Two of these pieces, joined back to back at the optical plane, form a duplex LC adapter to IEC 61754-20 that lines up ferrules in two split sleeves, 1.62 mm outside and 6.8 mm long, shared between the halves. Measured from that plane and the ferrule axes, which are 6.25 mm apart, each plug has a 4.47 mm square frame, a 3.1 mm nose bore, and 4.3 mm wide ears that catch at 9.9 mm and spring up to 4.05 mm above the axis. The housing's 13.2 × 9.5 mm opening is centred 1.3 mm above the axes, its ribs stand 2.2 mm either side of the plane and a 1.1 mm key rises below; plugging brings 40 N, cords pull 20 N sideways, ports see 500 matings, and 240,000 V-0 pieces are needed a year.

At 240,000 a year one tool should make both halves, so each weld face has two tongues on one side and two grooves on the other. Turned round, a second piece fits the first. Each tongue's 0.2 mm step melts, and its 0.73 mm³ just about fills the room left in the groove, so the flat faces can close.

PBT-GF30 V0 keeps the ports stiff and true. They widen from 4.60 mm at the floor to 4.76 mm at the catch, which is the outer edge of a 2.2 mm window.

The sleeve holder must enter the plug's 3.1 mm nose, so it is 2.97 mm outside. Its 1.75 mm bore lets the sleeve float, and a 1.4 mm lip keeps it in. That leaves a 0.6 mm wall, so the bore is moulded at 1.35 mm and drilled afterwards.

Flanges 1.5 mm high pass the plugging force to the ribs; the lower one is notched for the key.

CAD program (CadQuery, mm):

```python
"""Adapter half. LC adapter, IEC 61754-20: two alike are welded back to back. The tongues are drawn as moulded: their steps melt into the bottoms
of the grooves until the flat faces meet. The cored sleeve holders are drilled to size"""

from math import radians, tan
import cadquery as cq

FINE_DRAFT = 0.5
ADAPTER_W = 12.9
ADAPTER_H = 9.4
HALF_L = 13.35
AXIS_H = 3.4
DUPLEX, PORT, PORT_MOUTH, PORT_FLOOR, CATCH_Y = 6.25, 4.6, 4.82, 1.1, 9.9  # 4.6 to 4.76 from floor to catch, then lead-in
EAR_TOP, KEY_W, KEY_TOP, WINDOW_L = 3.35, 2.6, 4.9, 2.2
HOLDER_D, HOLDER_L, HOLDER_BORE, LIP_D, LIP_L, LIP_LEAD = 2.97, 4.05, 1.75, 1.4, 0.5, 0.2
FLANGE_H, FLANGE_L, FLANGE_LEAD, NOTCH_W = 1.5, 2, 0.4, 1.6
TONGUE_X, TONGUE_Z, WELD_W, WELD_T, WELD_DEPTH = 3.15, 4.85, 2.8, 0.9, 1.1  # from the middle of the weld face; sizes of a groove
SHEAR, SHEAR_L, TIP_PLAY, TIP_L = 0.2, 0.5, 0.01, 0.3  # a tongue's step, which melts, and its tip, which locates


def across(y):
    """A sketch plane across the ports at y, with x to the right and z up; a negative amount extrudes outward."""
    return cq.Workplane("XZ", origin=(0, y, 0))


def adapter_windows():
    """Windows whose outer edges are the catches for a plug's ears."""
    return (
        cq.Workplane("XY", origin=(0, CATCH_Y - WINDOW_L / 2, EAR_TOP))
        .pushPoints([(-DUPLEX / 2, 0), (DUPLEX / 2, 0)])
        .rect(PORT_MOUTH, WINDOW_L)
        .extrude(ADAPTER_H)
    )


def lc_port():
    """The room of one port: square round the plug's frame, higher for its ears from the window outward, and a keyway for its latch."""
    rooms = []
    for start, ears in ((PORT_FLOOR, 0), (CATCH_Y - WINDOW_L, EAR_TOP - PORT / 2)):
        size = PORT + (PORT_MOUTH - PORT) * (start - PORT_FLOOR) / (HALF_L - PORT_FLOOR)
        rooms.append(
            across(start)
            .center(0, ears / 2)
            .rect(size, size + ears)
            .workplane(offset=start - HALF_L)
            .rect(PORT_MOUTH, PORT_MOUTH + ears)
            .loft(ruled=True)
        )
    draft = (HALF_L - PORT_FLOOR) * tan(radians(FINE_DRAFT))
    keyway = (
        across(PORT_FLOOR)
        .center(0, KEY_TOP / 2)
        .rect(KEY_W, KEY_TOP)
        .workplane(offset=PORT_FLOOR - HALF_L)
        .rect(KEY_W + 2 * draft, KEY_TOP + 2 * draft)
        .loft(ruled=True)
    )
    return rooms[0].union(rooms[1]).union(keyway)


def sleeve_holder(bore):
    """The tube that holds the split sleeve behind a lip, with lead-ins for the ferrule and the plug's nose."""
    seat, point = HOLDER_L - LIP_L, max(bore - LIP_D, 0) / 2 / tan(radians(59))
    return (
        cq.Workplane("XY")
        .polyline([
            (bore / 2, 0), (bore / 2, seat), (LIP_D / 2, seat + point), (LIP_D / 2, HOLDER_L - LIP_LEAD), (LIP_D / 2 + LIP_LEAD, HOLDER_L),
            (HOLDER_D / 2 - LIP_LEAD, HOLDER_L), (HOLDER_D / 2, HOLDER_L - LIP_LEAD), (HOLDER_D / 2, 0),
        ])
        .close()
        .revolve(360, (0, 0), (0, 1))
    )


def weld_places(side):
    """Tongues (side 1) and grooves (side -1) lie over the flanges, on which the horn and the nest bear."""
    return [(side * TONGUE_X, ADAPTER_H / 2 - AXIS_H + z) for z in (-TONGUE_Z, TONGUE_Z)]


windows, port, holder, middle = adapter_windows(), lc_port(), sleeve_holder(HOLDER_BORE), (0, ADAPTER_H / 2 - AXIS_H)

half = (  # flanges; the lower is notched for the base's key
    across(0)
    .center(*middle)
    .rect(ADAPTER_W - 2, ADAPTER_H + 2 * FLANGE_H)
    .extrude(-FLANGE_L)
    .moveTo(0, -ADAPTER_H / 2)
    .rect(NOTCH_W, 2 * FLANGE_H)
    .cutBlind(-FLANGE_L)
    .faces(">Y")
    .edges(">Z or <Z")
    .chamfer(FLANGE_LEAD)
)
outline = cq.Sketch().rect(ADAPTER_W, ADAPTER_H).vertices().fillet(0.4)
half = half.union(across(0).center(*middle).placeSketch(outline).extrude(-HALF_L, taper=FINE_DRAFT))

bore = across(0).circle(HOLDER_BORE / 2).extrude(HOLDER_L, both=True)
for x in (-DUPLEX / 2, DUPLEX / 2):
    half = half.cut(port.translate((x, 0, 0))).cut(bore.translate((x, 0, 0))).union(holder.translate((x, 0, 0)))
half = half.cut(windows)

for step, length in ((SHEAR, SHEAR_L), (-TIP_PLAY, SHEAR_L + TIP_L)):  # shear joints
    half = half.union(across(0).pushPoints(weld_places(1)).slot2D(WELD_W + 2 * step, WELD_T + 2 * step).extrude(length))
half = half.cut(across(0).pushPoints(weld_places(-1)).slot2D(WELD_W, WELD_T).extrude(-WELD_DEPTH))

result = half
```
